- Spacer inside a litter-picking claw. It ties the two side plates together, so that plates, jaws and motor can be handled as one unit before they go onto the arm.
- Side plates: 4 mm thick, inner faces 56 mm apart. Each brings two M3 x 10 countersunk screws on the centre line, 30.5 and 39.5 mm above the mounting face.
- Below: the motor reaches up to 25 mm. The arm's mounting block reaches up to 26 mm, but the motor lies in a slot in it, 22.5 mm wide and open at the top, that runs from plate to plate.
- On both sides: jaw shafts of 10 mm diameter, 17 mm from the centre line and 36 mm up. They turn. Their bushes have flanges of 15 mm diameter, 1 mm thick, on the plates' inner faces.
- Load: 5 kg held about 70 mm beyond the jaw shafts, pushed sideways.
- Rain, grit and sticky litter. 40 a year.

The plates must stay parallel, or the jaw shafts bind. That calls for two square end faces exactly 56 mm apart, so the part is a piece of 18 mm square aluminium bar, milled to length.

The section fits the space. It starts at 26 mm, 1 mm over the motor, and leaves 3 mm to each jaw shaft and 0.5 mm to the flanges of the bushes. The sideways load is 49 N x 70 mm = 3.4 N m, while the bar has 972 mm³ of section, so it sees 3.5 MPa.

Each end has two M3 threads, 9 mm apart. A single screw would let the plate swivel on the bar. The screws reach 6 mm in, twice their diameter, and the threads are 8 mm deep, so they never bottom.

6061-T6 is light at the end of the arm. The bar is the same from either end and can't be fitted the wrong way round.

CAD program (build123d, mm):

```python
"""Claw bridge. Keeps side plates, jaws and motor together as one unit. The origin is the bar's middle, 35 mm above the mounting face; x runs from plate to plate, and z up."""

from build123d import *

CLAW_BODY = (56, 64, 26)
CLAW_BRIDGE = 18
BRIDGE_PITCH = 9
PITCH = {2: 0.4, 2.5: 0.45, 3: 0.5, 4: 0.7, 5: 0.8, 6: 1, 8: 1.25, 10: 1.5, 16: 2, 20: 1.5, 22: 1.5, 32: 1.5}
SIDES = (-1, 1)


def chamfered(outline):
    """Corners (r, z) of a turned outline; a third number breaks that corner."""
    out = []
    for before, (r, z, *c), after in zip([outline[-1], *outline], outline, [*outline[1:], outline[0]]):
        for other in (before, after) if c else ():
            way = (Vector(*other[:2]) - Vector(r, z)).normalized() * c[0]
            out.append((r + way.X, z + way.Y))
        out += [] if c else [(r, z)]
    return out


def half_section(outline):
    """The face to revolve about z."""
    return Face(Wire.make_polygon([(r, 0, z) for r, z in chamfered(outline)]))


def hole(at, along, d, depth, **more):
    """A drilled hole. more: tap and thread (its depth), ream, sink (across its countersink)."""
    return dict(at=Vector(at), along=Vector(along).normalized(), d=d, depth=depth, **more)


def tapped(at, along, m, depth, through=False, pitch=None):
    pitch = pitch or PITCH[m]
    return hole(at, along, round(m - pitch + 0.001, 2 if m == 2.5 else 1), depth + (0 if through else 3 * pitch), tap=m, thread=depth, pitch=pitch, through=through)


def drills(holes):
    """What the holes take away."""
    cutters = []
    for h in holes:
        r, depth = h.get("ream", h["d"]) / 2, h["depth"]
        edge = [(r, -0.5), (r, depth)]
        if "tap" in h:
            edge = [(h["tap"] / 2, -0.5), (h["tap"] / 2, h["thread"])] + ([] if h["through"] else [(r, h["thread"]), (r, depth)])
        if "sink" in h:
            edge = [(h["sink"] / 2 + 0.5, -0.5), (r, h["sink"] / 2 - r), (r, depth)]
        cutters.append(Plane(h["at"], z_dir=h["along"]) * Solid.revolve(half_section([(0, -0.5), *edge, (0, depth)]), 360, Axis.Z))
    return cutters


BRIDGE_Z = CLAW_BODY[2] + CLAW_BRIDGE / 2


def bridge_screws(z=BRIDGE_Z):
    return [(0, z + s * BRIDGE_PITCH / 2) for s in SIDES]


def bridge_holes():
    return [tapped((s * CLAW_BODY[0] / 2, y, z), (-s, 0, 0), 3, 8) for s in SIDES for y, z in bridge_screws(0)]


with BuildPart() as bridge:
    Box(CLAW_BODY[0], CLAW_BRIDGE, CLAW_BRIDGE)
    add(drills(bridge_holes()), mode=Mode.SUBTRACT)

result = bridge.part
```
